This plate tops a toy robot's head, lets its voice out and carries the loudspeaker.

Datum: a plane through x −8, z 136.3 on the robot's middle, rising 13 degrees toward the front; u forward, v left, w up from it.

- Head opening, half outline u,v: (30,18.6) (8,18) (−1,16.5) (−10,12.3) (−17,3), corners rounded 7. The roof is 2 thick and domed.
- A front frame closes the opening at robot x 9.
- Speaker: 27 across, 5.5 deep, its rim's front at w −2.4, centred at u 0.8. It is glued into its seat.
- Clamp behind the speaker: face at w −7.9, 1.6 thick, with 2.3 × 8 screws from below at u,v (10.5,±14.5). It also bears on the roof's underside.
- A hand leans on it with 110 N.
- 100,000 a year, fitted from above.

A push of 110 N must go into the roof and not into the speaker. The plate is therefore larger than the opening: its underside follows the dome and laps the edge. It is ABS, five-sided, 2.3 mm high over the skin, with bevelled sides that give a hand little to catch.

Underneath, a ring holds the speaker with 0.15 mm to spare, and two posts end level with the clamp. Each has a 1.8 mm pilot and takes 6.4 mm of thread. The clamp meets the posts and the speaker's back at the same level, with no squeeze, so glue keeps the speaker in its seat. Tightening the clamp pulls the plate down, so no screw shows on top. Ribs round the ring centre it in the opening with 0.1 mm of play and butt against the front frame.

Each post comes within 0.2 mm of the ring over a depth of about 3 mm, and mould steel that thin would soon break. A web 4 mm wide therefore fills each gap, from the plate down to the ring's lower edge. The steel beside it is at least 1.4 mm thick; a web 3 mm wide would leave only 0.8 mm.

Sound leaves by 21 holes of 1.3 mm and one of 4 mm, about 40 mm² in all. An oval line, 0.4 mm deep, frames the small holes.

The model, in build123d:

```python
"""Crown, drawn in the robot's axes: x forward, y left, z up. The plane CROWN is the brief's datum, with its u, v and w."""

from functools import cache
from itertools import accumulate
from math import copysign, dist, hypot, radians, tan
from build123d import *

GAP = 0.15
RELIEF = 0.4
BORE_DRAFT = 0.6
BOSS = 4.8
PILOT = 1.8
SIDES = (1, -1)  # left, right
SEAM = 9
HEAD_HALF, HEAD_TOP, HEAD_BOTTOM, HEAD_TIP, HEAD_TIP_Z = 49, 138, 65, -58.5, 94
SCREEN = [(0, -1), (0.45, -0.99), (0.7, -0.965), (0.85, -0.89), (0.935, -0.72), (0.98, -0.36), (1, 0), (0.96, 0.5), (0.885, 0.74), (0.7, 0.875), (0.4, 0.955), (0, 1)]  # half the head's outline, in parts of its size
CROWN_TILT = 13
CROWN = Plane(Pos(-8, 0, 136.3) * Rot(0, -CROWN_TILT, 0))
CROWN_HEIGHT, CROWN_FOOT, CROWN_BEVEL = 2.3, -5, 22
CROWN_OUTLINE = [(19, 21.8), (3, 20), (-11.3, 15.6), (-22.6, 0)]
CROWN_OPENING = [(30, 18.6), (8, 18), (-1, 16.5), (-10, 12.3), (-17, 3)]
GRILLE_X, GRILLE_SIZE, GRILLE_HOLE, GRILLE_PITCH, GRILLE_COLUMNS = -2, (8.6, 13.4), 1.3, (3, 2.8), (1, 2, 3, 3, 3, 3, 3, 2, 1)
SPEAKER_X = 0.8
SPEAKER_D = 27
SPEAKER_TOP = -2.4
SPEAKER_HEIGHT = 5.5
CLAMP_Z = SPEAKER_TOP - SPEAKER_HEIGHT
CLAMP_SCREWS = [(10.5, s * 14.5) for s in SIDES]
CROWN_PLAY = 0.1


def across(x):
    """The plane across the robot at x; a sketch on it is drawn in y and z."""
    return Plane.YZ.offset(x)


def whole(half):
    """A closed outline from its left half."""
    return half + [(-u, v) for u, v in half[::-1] if u]


def chords(points):
    return [0, *accumulate(dist(a, b) for a, b in zip(points, points[1:] + points[:1]))]


def loop(points, knots):
    """A smooth closed curve that starts on the robot's middle plane."""
    tangent = (points[1] - points[-1]) / (2 * knots[1])
    return Wire([Edge.make_spline(points + points[:1], [tangent, tangent], parameters=knots, scale=False)])


def skin(rings, wall, axis, knots):
    """A smooth solid through rings of points, each point moved inward by wall."""
    last, count, wires = len(rings) - 1, len(rings[0]), []
    for i, ring in enumerate(rings):
        moved = []
        for j, p in enumerate(ring):
            along = sum(((rings[k + 1][j] - rings[k][j]).normalized() for k in (i - 1, i) if 0 <= k < last), Vector())
            around = (ring[(j + 1) % count] - p).normalized() + (p - ring[j - 1]).normalized()
            moved.append(p - around.cross(along).normalized() * wall)
        if i in (0, last):
            level = sum(p.dot(axis) for p in moved) / count
            moved = [p + axis * (level - p.dot(axis)) for p in moved]
        wires.append(loop(moved, knots))
    return Solid.make_loft(wires)


def head_ring(x, half, top, bottom, rounding):
    """A section of the head: the screen's outline, rounded off toward an ellipse except over the neck."""
    mid, ring = bottom + 0.51 * (top - bottom), []
    for u, v in whole(SCREEN):
        k = 1 - rounding * (1 - 1 / hypot(u, v)) * (1 if v > 0 else min(abs(u) / 0.85, 1))
        ring.append(Vector(x, u * k * half, mid + v * k * (top - mid if v > 0 else mid - bottom)))
    return ring


@cache
def helmet(wall=0):
    """The back of the head, from its blunt tip (t = 1) to just past the seam (t = 0)."""
    rings = []
    for t in (0.998, 0.985, 0.955, 0.9, 0.82, 0.72, 0.6, 0.46, 0.31, 0.15, 0, -0.1):
        width, crown, chin = ((1 - 0.025 * t) * (1 - abs(t) ** power) ** root for power, root in ((2.6, 0.46), (2.2, 0.6), (7, 0.62)))
        rings.append(head_ring(SEAM + (HEAD_TIP - SEAM) * t, HEAD_HALF * width, HEAD_TIP_Z + (HEAD_TOP - HEAD_TIP_Z) * crown, HEAD_TIP_Z - (HEAD_TIP_Z - HEAD_BOTTOM) * chin, 0.8 * t))
    return skin(rings, wall, Vector(1, 0, 0), chords(whole(SCREEN)))


def cone(d, start, end, draft=BORE_DRAFT):
    """A round post or core pin, d across at start, that narrows toward end."""
    way = Vector(end) - Vector(start)
    plane = Plane(start, z_dir=way)
    return Solid.make_cone(d / 2, d / 2 - way.length * tan(radians(draft)), way.length, plane) if draft else Solid.make_cylinder(d / 2, way.length, plane)


def polygon(points, radius=0):
    with BuildSketch() as sketch:
        Polygon(*points, align=None)
        if radius:
            fillet(sketch.vertices(), radius)
    return sketch.sketch


def crown_opening(play=0):
    with BuildPart() as opening:
        with BuildSketch(CROWN.offset(-10)):
            add(polygon(CROWN_OPENING + [(x, -y) for x, y in CROWN_OPENING[::-1]], 7))
            if play:
                offset(amount=-play)
        extrude(amount=14)
    return opening.part


@cache
def crown_block():
    """The crown's five-sided outline with its bevel."""
    def outline(inset):
        front, bow, corner, tip = CROWN_OUTLINE
        points = [(front[0] - inset, front[1] - inset), (bow[0], bow[1] - inset), (corner[0] + inset / 2, corner[1] - inset)]
        with BuildSketch(CROWN.offset(CROWN_FOOT + inset / tan(radians(CROWN_BEVEL)))) as sketch:
            with BuildLine():
                for s in SIDES:
                    arc = ThreePointArc(*[(x, s * y) for x, y in points])
                    Line(arc @ 1, (tip[0] + 1.2 * inset, 0))
                Line(points[0], (points[0][0], -points[0][1]))
            make_face()
        return sketch.sketch.face()

    with BuildPart() as block:
        loft([outline(0), outline(3.5)])
    return block.part


with BuildPart() as pilots:  # ribs that centre the crown in the shell's opening and butt against the frame
    with BuildSketch(CROWN.offset(SPEAKER_TOP - 2)):
        with Locations((SPEAKER_X, 0)):
            with PolarLocations(17, 2, 135, 180):
                Rectangle(6, 1)
        with Locations([(x, copysign(18, y)) for x, y in CLAMP_SCREWS]):
            Rectangle(1, 4)
        with Locations([(SPEAKER_X + 15, s * 6) for s in SIDES]):
            Rectangle(6, 1)
    extrude(amount=6, taper=-BORE_DRAFT)
    add(crown_opening(CROWN_PLAY), mode=Mode.INTERSECT)
    split(bisect_by=across(SEAM - CROWN_PLAY), keep=Keep.BOTTOM)
with BuildPart() as seat:  # the speaker's seat and the clamp's posts
    with BuildSketch(CROWN.offset(SPEAKER_TOP - 2)):
        with Locations((SPEAKER_X, 0)):
            Circle(SPEAKER_D / 2 + GAP + 1.1)
    extrude(amount=8, taper=-BORE_DRAFT)
    with BuildSketch(CROWN.offset(SPEAKER_TOP - 2)):  # webs that fill the gaps between the ring and the posts, too narrow for mould steel
        with Locations((SPEAKER_X, 0)):
            with PolarLocations(15.4, 2, -56.2, 224.8):  # toward each post
                Rectangle(2.4, 4)
    extrude(amount=6, taper=-BORE_DRAFT)
    add([cone(BOSS, CROWN.from_local_coords((*p, CLAMP_Z)), CROWN.from_local_coords((*p, 3)), -BORE_DRAFT) for p in CLAMP_SCREWS])
    add(pilots.part)
    for d, top in ((SPEAKER_D + 2 * GAP, SPEAKER_TOP), (SPEAKER_D - 2, 5)):
        add(cone(d, CROWN.from_local_coords((SPEAKER_X, 0, SPEAKER_TOP - 2)), CROWN.from_local_coords((SPEAKER_X, 0, top))), mode=Mode.SUBTRACT)
with BuildPart() as under:
    add(helmet())
    add(seat.part, mode=Mode.SUBTRACT)
with BuildPart() as crown:
    add(crown_block())
    add(helmet(-CROWN_HEIGHT), mode=Mode.INTERSECT)
    with BuildPart():
        add(seat.part)
        split(bisect_by=CROWN.offset(-0.5), keep=Keep.BOTTOM)
    add(under.part, mode=Mode.SUBTRACT)
    with BuildPart(mode=Mode.SUBTRACT):  # the oval line round the grille
        with BuildSketch(CROWN):
            with Locations((GRILLE_X, 0)):
                Ellipse(*GRILLE_SIZE)
                Ellipse(GRILLE_SIZE[0] - 0.8, GRILLE_SIZE[1] - 0.8, mode=Mode.SUBTRACT)
        extrude(amount=5)
        add(helmet(RELIEF - CROWN_HEIGHT), mode=Mode.SUBTRACT)
    with BuildSketch(CROWN.offset(-2)):
        for column, count in enumerate(GRILLE_COLUMNS, -4):  # holes in chevrons
            with Locations([(GRILLE_X + (abs(column) / 2 - 2 + k) * GRILLE_PITCH[0], column * GRILLE_PITCH[1]) for k in range(count)]):
                Circle(GRILLE_HOLE / 2)
        with Locations((11, 0)):
            Circle(2)
    extrude(amount=7, mode=Mode.SUBTRACT)
    add([cone(PILOT, CROWN.from_local_coords((*p, CLAMP_Z)), CROWN.from_local_coords((*p, CLAMP_Z + 7))) for p in CLAMP_SCREWS], mode=Mode.SUBTRACT)

result = crown.part
```
